- Job: keeps two ball bearings apart on the axle at the end of a microscope's boom.
- Axle journal: 20 mm.
- Bearings: 6904, 20 x 37 x 9. Their outer rings sit against shoulders 30 mm apart in an aluminium link; between these the link's bore is 31 mm.
- An M10 screw clamps inner rings and spacer together with about 20 kN.
- The link turns slowly about the axle by hand; the spacer stands still with the inner rings.
- Sealed from view, room temperature, 60 a year.

The clamp force goes straight through this ring, so its end faces decide the material. I turn it from C45 bar.

Outside it is 25 mm, which stays on the inner ring's face and leaves 3 mm to the link's bore. The bore is 20.1 mm and slides over the journal. After 0.5 mm chamfers each end bears between 21.1 and 24 mm, or 103 mm². Then 20 kN gives 195 MPa, below the 300 MPa or so where C45 yields.

The length is 30 mm, the same as between the link's shoulders, but that spares the bearings only if the two really match. At a general ±0.2 mm on each part the spacer could be 0.4 mm short, and tightening the screw would then force the bearings against each other. The screw also shortens the ring by 20 000 × 30 / (174 × 210 000) = 0.016 mm. So 30 mm alone won't do: I measure between the link's shoulders and face the spacer 0.02 to 0.04 mm longer than that. Both ends are faced square.

CAD program (FreeCAD, mm):

```python
"""Tip spacer."""

import FreeCAD as App
import Part
from FreeCAD import Vector

PLAY = 0.05  # slip fit: the bore is twice this wider than the journal
TIP_LEFT = -22
TIP_RIGHT = 26

start = TIP_LEFT + 9
end = TIP_RIGHT - 9
edge = 0.5

outside = Part.makeCylinder(25 / 2, end - start, Vector(0, 0, start))
inside = Part.makeCylinder((20 + 2 * PLAY) / 2, end - start, Vector(0, 0, start))
spacer = outside.cut(inside)

rims = [e for e in spacer.Edges if isinstance(e.Curve, Part.Circle)]
result = spacer.makeChamfer(edge, rims)
Part.show(result)
```
